A hose jib swings at the top of a mast on our spray cart, and we want the mast to lift out for transport. Heights are from its foot.

It stands in a square socket, 32 mm clear inside and 624 mm deep, where two M8 screws press on it from behind at 444 and 594. Two steel hinge blocks go on its front, with the jib's pivots at 1,024 and 1,326. The jib's own tube lies at 1,341. A steel cable clip goes on its side at 834, and a steel peg, 10 mm thick and 35 mm long, on the opposite side at 839.

The jib's pivots lie 43 mm ahead of the mast's middle, and distances out are from them. The jib weighs 30 N, acting 300 mm out. The hose hangs on it with 60 N at 425 mm out and can pull sideways with another 60 N at jib height. Rain must not collect inside; the socket drains below. We need 20 a year.

The worst bending is where the mast leaves its socket. The sideways pull gives 60 × 0.717 = 43 N m. With the jib straight ahead, hose and jib add 60 × 0.468 + 30 × 0.343 = 38.4 N m, together about 81 N m. A 30 × 30 × 2.5 square tube with its rounded corners has about 2,100 mm³, so it sees some 39 MPa. S235 is ample, and it takes the hinge blocks' welds directly.

Square tube also keeps the jib's hinges facing the right way without a key, and 30 mm slides into the 32 mm socket with room for paint. The two clamp screws take up the play.

It is sawn to 1,356 mm, which ends it level with the top of the jib. Three 7 mm cross holes go through front and back at 896, 948 and 1,211 mm. The foot stays open so that water runs on into the socket's drain, and the top takes a plug. Hinge blocks, clip and peg are welded on before powder coating.

CAD program (OpenSCAD, mm):

```openscad
// Mast.

$fn = 96;

FRAME = 50;
FRAME_Z = 231;
DECK = FRAME_Z + FRAME / 2;
MAST = 30;
MAST_WALL = 2.5;
MAST_TOP = 1612;
MAST_HOLE_D = 7;
MAST_HOLES = [1152, 1204, 1467];
eps = 1;

// A hole from the current place down its z axis.
module bore(d, depth) {
    translate([0, 0, -depth - eps])
        cylinder(d = d, h = depth + 2 * eps);
}

module rounded_rectangle(w, h, r) {
    offset(r = r)
        square([w - 2 * r, h - 2 * r], center = true);
}

module box_section(w, h, wall) {
    difference() {
        rounded_rectangle(w, h, 2 * wall);
        rounded_rectangle(w - 2 * wall, h - 2 * wall, wall);
    }
}

difference() {
    linear_extrude(height = MAST_TOP - DECK)
        box_section(MAST, MAST, MAST_WALL);
    for (z = MAST_HOLES)
        translate([0, -MAST / 2, z - DECK])
            rotate([90, 0, 0])
                bore(MAST_HOLE_D, MAST);
}
```
